Inside a telescopic arm, acetal blocks slide in anodised aluminium tubes whose bores vary from lot to lot. Design the small bearing piece that fills the gap on a block's side or underside. It sits in a 3.9 mm hole, 4.5 mm deep, on a steel shim ring of 4 × 8 mm that the fitter picks from 0.1 to 1 mm thick. Block and tube wall are nominally 1.9 mm apart; with a 0.5 mm shim, 0.2 mm of play should remain. It travels up to 200 mm at 25 mm/s, unlubricated. A sideways push of 15 N at the extended tip puts about 85 N on each piece. Twelve go into a robot: 1,440 a year.

Dry sliding on anodised aluminium at low speed suits acetal, and a turned button with a peg makes the piece easy to fit and to change.

The head is 8 mm across, like the shim, and 1.2 mm thick: 0.5 + 1.2 + 0.2 mm fills the nominal gap. Its sliding edge has a 0.3 mm chamfer so that it does not scrape. That leaves a face 7.4 mm across, or 43 mm², and 85 N gives 2 N/mm².

The peg is 4 mm in diameter, 0.1 mm over its hole, so it grips without glue. It is 4.5 mm long and still enters the hole by 3.5 mm over the thickest shim. A tapered tip, 0.6 mm long, starts it in the hole, which leaves 2.9 mm at full diameter to hold it. The peg is turned first; the sliding face is then finished in a collet, which keeps the head's thickness true.

The model, in OpenSCAD:

```openscad
// Slide pad.

$fn = 96;

PAD_D = 8;
PAD_T = 1.2;
PAD_PEG = [4, 4.5];

SLIDE_PAD = [
    [0, -PAD_PEG[1]],
    [PAD_PEG[0] - 0.6, -PAD_PEG[1]],
    [PAD_PEG[0], 0.6 - PAD_PEG[1]],
    [PAD_PEG[0], 0],
    [PAD_D, 0],
    [PAD_D, PAD_T - 0.3],
    [PAD_D - 0.6, PAD_T],
    [0, PAD_T]
];

// A body of revolution about z from [diameter, z] corners.
module turned(profile) {
    rotate_extrude()
        polygon([for (p = profile) [p[0] / 2, p[1]]]);
}

turned(SLIDE_PAD);
```
